A 25 kg laser source slides into a cabinet from the front and needs a support under it.

Datum: the cabinet's flat steel floor, the source's centre line, and the front face of the source's case.
- The case is 88 mm wide and 460 long, with a flat underside 26.5 mm above the floor.
- Its front is also screwed to the cabinet's front wall, so the support need not reach the first 90 mm.
- A guide for the back of the case stands on the floor from 461 mm on. Its two arms reach forward to 420 mm, 44 mm either side of the centre line and 6 mm above the floor.
- The foot of a tank stand runs along one side, 56 mm from the centre line.
- The source is slid in and out for service, and the cabinet is rolled over rough floors.
- Damp air, possible drips.
- 400 a year.

The load is only 245 N, so stiffness is no problem; height and width are. A top-hat section gives a flat runway with two legs straight down to the floor. It is folded from 2 mm galvanised sheet, which resists the damp without a coat of paint for the source to scrape.

The rail is 26.5 mm high, exactly the space under the case. Its top is 60 mm wide, well inside the 88 mm underside, and it is 360 mm long. It begins 90 mm behind the front and stops 10 mm short of the back of the case.

The feet are 23 mm wide, which makes 106 mm overall and leaves 3 mm to the tank stand's foot. At 2 mm thick they pass under the guide's arms. Four 6.6 mm holes take M6 screws into the floor, 43 mm either side of the centre line. There the heads clear the bends, but they lie under the edges of the case, so the rail is screwed down before the source goes in.

The model, in FreeCAD:

```python
"""Laser rail. The origin is on the floor, on the source's centre line, 430 mm behind the front of its case; x runs toward the front."""

from math import cos, tan
import FreeCAD as App
import Part
from FreeCAD import Vector

BRACKET = 2
BASE_T = 2.5
CLEAR = {2.5: 2.9, 3: 3.4, 4: 4.5, 5: 5.5, 6: 6.6}
BASE_Z = 72
FLOOR_Z = BASE_Z + BASE_T
LASER, LASER_Y, LASER_Z = (460, 88, 440), 115, 321
LASER_RAIL_X, LASER_RAIL_W = (-20, 340), 60
LASER_RAIL_SCREWS = [(x, LASER_Y + y) for x in (60, 310) for y in (-43, 43)]


def pierce(shape, d, at):
    """Round holes through the sheet that lies at the XY plane."""
    return shape.cut([Part.makeCylinder(d / 2, 6, Vector(x, y, -3)) for x, y in at])


def rounded(points, radii):
    """Lines through the points, with an arc at each corner."""
    edges, here = [], points[0]
    for before, corner, after, r in zip(points, points[1:], points[2:], radii):
        come, go = (corner - before).normalize(), (after - corner).normalize()
        half = come.getAngle(go) / 2
        start, end = corner - come * (r * tan(half)), corner + go * (r * tan(half))
        if (start - here).Length > 1e-6:
            edges.append(Part.LineSegment(here, start).toShape())
        if r:
            middle = corner + (go - come).normalize() * (r * (1 / cos(half) - 1))
            edges.append(Part.Arc(start, middle, end).toShape())
        here = end
    return edges + [Part.LineSegment(here, points[-1]).toShape()]


def hat(width, height, foot, t, span):
    """A top-hat section that stands on its feet."""
    half = width / 2
    path = [(-half - foot, t), (-half, t), (-half, height), (half, height), (half, t), (half + foot, t)]
    back = [(half + foot, 0), (half - t, 0), (half - t, height - t), (-half + t, height - t), (-half + t, 0), (-half - foot, 0)]
    points = [Vector(span[0], y, z) for y, z in path + back + path[:1]]
    radii = [t, 2 * t, 2 * t, t, 0, 0, 2 * t, t, t, 2 * t, 0]
    face = Part.Face(Part.Wire(rounded(points, radii)))
    return face.extrude(Vector(span[1] - span[0], 0, 0))


piece = hat(LASER_RAIL_W, LASER_Z - LASER[2] / 2 - FLOOR_Z, 23, BRACKET, LASER_RAIL_X)
piece = pierce(piece, CLEAR[6], [(x, y - LASER_Y) for x, y in LASER_RAIL_SCREWS])

result = piece
Part.show(result)
```
